This lid shields the driver board of a joint actuator and takes away its heat. Heights count from the case's rear face, where it sits.

The case offers a centring ring, 69.4 mm across and 2 mm high, with a flat at y -27.7, and four M2.5 threads on a 64 mm circle at 45°. The board is 66 mm across, its top at 9 mm; it is cut flat at y -27.3 and notched to a 4.2 mm radius round each of the four screws, and its outer corners are rounded to 2.2 mm. A row of power transistors, 37 mm long at y 15, reaches 10 mm and needs cooling.

Plugs enter from -y: a power plug and two bus sockets, together 26 mm wide, 3 to 8 mm high, mouths at y -28.7 and -26.7; a service socket 7 mm wide, up to 10.75 mm; and a status lamp at x 9.4. The address switch, 4.5 × 6.35 mm at y -10.7, must be reachable from outside. The host leaves 85 mm of room across. Hirers are rough with it.

Heat and knocks both call for metal, so the lid is milled from 6061 and anodised black. Outline, pocket and notches are cut from the underside in one clamping; the top is then faced, chamfered and countersunk.

At 72 mm across and 12 mm high, it has a 2.5 mm side wall and a 1 mm top. The ceiling lies 11 mm up, 1 mm above the transistors, a gap that a soft thermal pad can fill. A 69.5 mm seat at the mouth drops over the case's ring.

On the plug side the outline is cut back to y -28.4 over 30 mm, so that mating plugs reach their sockets, and the wall there is only 0.8 mm. One notch 28 mm wide takes the three lower plugs; two narrow, taller ones serve the service socket and lamp. The wide notch ends at 8.3 mm, 0.3 mm above the power plug's top: if it ended level with the plug, a small error in height would let the lid bear on the plug instead of the case. A 5.8 × 7.1 mm window opens over the switch. Four lobes carry the countersunk screws, and the pocket's 3.2 mm corners suit a 6 mm cutter.

CAD program (FreeCAD, mm):

```python
"""Driver cover."""

import math

import FreeCAD as App
import Part
from FreeCAD import Vector

PLAY = 0.1
CLEAR = {2: 2.2, 2.2: 2.4, 2.5: 2.7, 3: 3.4, 4: 4.5}
SINK = {2.2: 4.2, 2.5: 4.9, 3: 5.7}
REGISTER_D = 69.5
REGISTER_H = 2
REGISTER_FLAT = 27.7
COVER_D, COVER_H, COVER_EDGE, COVER_M, COVER_PCD = 72, 12, 0.5, 2.5, 64
COVER_BORE = 67
COVER_T = 1
LOBE_R = 3.2
POCKET_R = 3.2
COVER_LEAD = 0.4  # chamfer of the seat's mouth, which clears the radius at the register's foot
RECESS_Y, RECESS_W, RECESS_R, HORN_R, FRONT_WALL = 28.4, 30, 2.5, 1, 0.8
LAMP_X = 9.4  # a side-looking LED behind its notch
NOTCHES = [(0, 28, 8.3), (0, 7.6, 10.9), (LAMP_X, 2.2, 10.2)]  # x, width, height: for the plugs (0.3 over the power plug), the service socket and the lamp
SWITCH_Y, SWITCH_WINDOW, SWITCH_WINDOW_R = -10.7, (5.8, 7.1), 0.8
BOARD_FLAT = 27.3


def polar(r, angle):
    return Vector(r * math.cos(math.radians(angle)), r * math.sin(math.radians(angle)), 0)


def circle_of(r, count, start=0):
    return [polar(r, start + k * 360 / count) for k in range(count)]


def line(start, end):
    return Part.LineSegment(start, end).toShape()


def arc(centre, start, end):
    """The shorter arc from start to end."""
    middle = start + end - centre * 2
    middle = centre + middle * ((start - centre).Length / middle.Length)
    return Part.Arc(start, middle, end).toShape()


COVER_SCREWS = circle_of(COVER_PCD / 2, 4, 45)


def cover_outline():
    r = COVER_D / 2
    x = RECESS_W / 2
    horn_x = x + HORN_R
    horn_y = -math.sqrt((r - HORN_R) ** 2 - horn_x ** 2)
    right, left = Vector(horn_x, horn_y, 0), Vector(-horn_x, horn_y, 0)
    right_rim, left_rim = right * (r / (r - HORN_R)), left * (r / (r - HORN_R))
    corner_x, corner_y = x - RECESS_R, -RECESS_Y - RECESS_R
    return Part.Face(Part.Wire([
        Part.Arc(right_rim, Vector(0, r, 0), left_rim).toShape(),
        arc(left, left_rim, Vector(-x, horn_y, 0)),
        line(Vector(-x, horn_y, 0), Vector(-x, corner_y, 0)),
        arc(Vector(-corner_x, corner_y, 0), Vector(-x, corner_y, 0), Vector(-corner_x, -RECESS_Y, 0)),
        line(Vector(-corner_x, -RECESS_Y, 0), Vector(corner_x, -RECESS_Y, 0)),
        arc(Vector(corner_x, corner_y, 0), Vector(corner_x, -RECESS_Y, 0), Vector(x, corner_y, 0)),
        line(Vector(x, corner_y, 0), Vector(x, horn_y, 0)),
        arc(right, Vector(x, horn_y, 0), right_rim),
    ]))


def cover_pocket():
    """The bore with a flat front and a lobe round each screw, all its outer corners rounded."""
    flat = FRONT_WALL - RECESS_Y
    pitch = COVER_PCD / 2
    reach = COVER_BORE / 2 - POCKET_R
    gap = LOBE_R + POCKET_R
    # centres of the corner arcs, a pair to each lobe, from the front right one
    turn = math.degrees(math.acos((pitch ** 2 + reach ** 2 - gap ** 2) / (2 * pitch * reach)))
    screws = [COVER_SCREWS[3]] + COVER_SCREWS[:3]
    y = flat + POCKET_R
    x = screws[0].x - math.sqrt(gap ** 2 - (y - screws[0].y) ** 2)
    corners = [(polar(reach, a - turn), polar(reach, a + turn)) for a in (-45, 45, 135, 225)]
    corners[0] = (Vector(x, y, 0), corners[0][1])
    corners[3] = (corners[3][0], Vector(-x, y, 0))

    points, centres = [], []
    for screw, (a, b) in zip(screws, corners):
        points += [
            a * (COVER_BORE / 2 / reach),
            a + (screw - a) * (POCKET_R / gap),
            b + (screw - b) * (POCKET_R / gap),
            b * (COVER_BORE / 2 / reach),
        ]
        centres += [a, screw, b, Vector(0, 0, 0)]
    points[0] = Vector(x, flat, 0)
    points[-1] = Vector(-x, flat, 0)
    edges = [arc(c, p, q) for c, p, q in zip(centres, points, points[1:])]
    edges.append(line(points[-1], points[0]))
    return Part.Face(Part.Wire(edges))


def cover_seat():
    """The recess that takes the housing's register."""
    r = REGISTER_D / 2
    flat = -REGISTER_FLAT - 2 * PLAY
    y = flat + POCKET_R
    x = math.sqrt((r - POCKET_R) ** 2 - y ** 2)
    right, left = Vector(x, y, 0), Vector(-x, y, 0)
    right_rim, left_rim = right * (r / (r - POCKET_R)), left * (r / (r - POCKET_R))
    return Part.Face(Part.Wire([
        Part.Arc(right_rim, Vector(0, r, 0), left_rim).toShape(),
        arc(left, left_rim, Vector(-x, flat, 0)),
        line(Vector(-x, flat, 0), Vector(x, flat, 0)),
        arc(right, Vector(x, flat, 0), right_rim),
    ]))


def switch_window():
    width, height = SWITCH_WINDOW
    window = Part.makeBox(width, height, COVER_T, Vector(-width / 2, SWITCH_Y - height / 2, COVER_H - COVER_T))
    uprights = [e for e in window.Edges if abs(e.CenterOfMass.z - (COVER_H - COVER_T / 2)) < 1e-6]
    return window.makeFillet(SWITCH_WINDOW_R, uprights)


cover = cover_outline().extrude(Vector(0, 0, COVER_H))
cover = cover.makeChamfer(COVER_EDGE, [e for e in cover.Edges if abs(e.CenterOfMass.z - COVER_H) < 1e-6])
cover = cover.cut(cover_pocket().extrude(Vector(0, 0, COVER_H - COVER_T)))
cover = cover.cut(cover_seat().extrude(Vector(0, 0, REGISTER_H)))
bottom = min(cover.Faces, key=lambda f: f.CenterOfMass.z)
mouth = [w for w in bottom.Wires if not w.isSame(bottom.OuterWire)][0]
cover = cover.makeChamfer(COVER_LEAD, mouth.Edges)

for x, width, height in NOTCHES:
    cover = cover.cut(Part.makeBox(width, COVER_D / 2 - BOARD_FLAT, height, Vector(x - width / 2, -COVER_D / 2, 0)))
cover = cover.cut(switch_window())

hole_r, sink_r = CLEAR[COVER_M] / 2, SINK[COVER_M] / 2
sink_h = sink_r - hole_r  # 90 degree countersink
for screw in COVER_SCREWS:
    cover = cover.cut(Part.makeCylinder(hole_r, COVER_H, screw))
    cover = cover.cut(Part.makeCone(hole_r, sink_r, sink_h, screw + Vector(0, 0, COVER_H - sink_h)))

result = cover.removeSplitter()
Part.show(result)
```
